A waiter robot's drive wheel needs a housing that holds its two axle bearings and centres them on the gearbox's axis. Measure from the face of the drive carrier, outward. The carrier has a 40 mm bore and four 5.5 mm holes on a 52 mm circle, through which M5 cap screws run on into the gearbox. The bearings are 15 × 35 × 11 mm, 6 mm apart, and the first starts at 15 mm. A 28 mm coupling turns inside, up to 12 mm. The wheel's drum surrounds the housing with a 130 mm bore, and its web starts at 49 mm.

At worst the tyre, 80 mm in radius and centred at 31 mm, takes 300 N upward and 180 N sideways, at 84 rpm indoors. We need 240 a year.

The sideways force decides the bearing seat. 180 N × 80 mm over bearing centres 17 mm apart gives 850 N; with the upward load, the outer bearing sees about 1 kN. Over 35 × 11 mm that is under 3 MPa, so 6061 aluminium is enough, turned from bar.

The nose is 42 mm across. That leaves a 3.5 mm wall round the bearings and lets the 8.5 mm screw heads pass with 0.75 mm to spare. A 63 mm flange, 6 mm thick, takes the screws.

A 4 mm spigot, 0.03 mm under the carrier's bore, centres the housing. Spigot, flange face and bearing seat are cut in one chucking, so the axle lines up with the gearbox. Bearings go in from the spigot's end against a 3 mm lip with a 30 mm bore; a circlip groove just before 15 mm holds them. The nose ends at 46 mm, 3 mm short of the wheel's web.

The model, in CadQuery:

```python
"""Bearing housing."""

import cadquery as cq

PILOT = 40
FLANGE_PCD = 52
BEARING, SPACER = (15, 35, 11), 6  # 6202-2RS
HOUSING_FLANGE, HOUSING_NOSE, HOUSING_SPIGOT, HOUSING_LIP, FIRST_BEARING = (63, 6), 42, 4, (30, 3), 15
CLIP_GROOVE = (37, 1.6)
BEARINGS_L = 2 * BEARING[2] + SPACER
SLIDE_FIT = 0.03
CLEAR = {3: 3.4, 4: 4.5, 5: 5.5, 6: 6.6, 8: 9}  # ISO 273, medium


def corners(x, y, at=(0, 0)):
    return [(at[0] + i * x, at[1] + j * y) for j in (-1, 1) for i in (-1, 1)]


def turned(*points):
    """A solid of revolution about z from (diameter, z) points."""
    return (
        cq.Workplane("XZ")
        .polyline([(d / 2, z) for d, z in points])
        .close()
        .revolve(360, (0, 0, 0), (0, 1, 0))
    )


GEARBOX_SCREWS = corners(FLANGE_PCD / 8**0.5, FLANGE_PCD / 8**0.5)
HOUSING_SEAT = FIRST_BEARING + BEARINGS_L
HOUSING_L = HOUSING_SEAT + HOUSING_LIP[1]
HOUSING_OUTSIDE = ((PILOT - 1, -HOUSING_SPIGOT), (PILOT - SLIDE_FIT, 0.5 - HOUSING_SPIGOT), (PILOT - SLIDE_FIT, 0), (HOUSING_FLANGE[0], 0),
                   HOUSING_FLANGE, (HOUSING_NOSE, HOUSING_FLANGE[1]), (HOUSING_NOSE, HOUSING_L - 1), (HOUSING_NOSE - 2, HOUSING_L))
HOUSING_INSIDE = ((BEARING[1] + 1, -HOUSING_SPIGOT), (BEARING[1], 0.5 - HOUSING_SPIGOT), (BEARING[1], HOUSING_SEAT), (HOUSING_LIP[0], HOUSING_SEAT), (HOUSING_LIP[0], HOUSING_L))
GROOVE_Z = FIRST_BEARING - CLIP_GROOVE[1]

groove = cq.Workplane("XY", origin=(0, 0, GROOVE_Z)).circle(CLIP_GROOVE[0] / 2).extrude(CLIP_GROOVE[1])
screw_holes = cq.Workplane("XY").pushPoints(GEARBOX_SCREWS).circle(CLEAR[5] / 2).extrude(HOUSING_L)

result = turned(*HOUSING_OUTSIDE, *HOUSING_INSIDE[::-1]).cut(groove).cut(screw_holes)
```
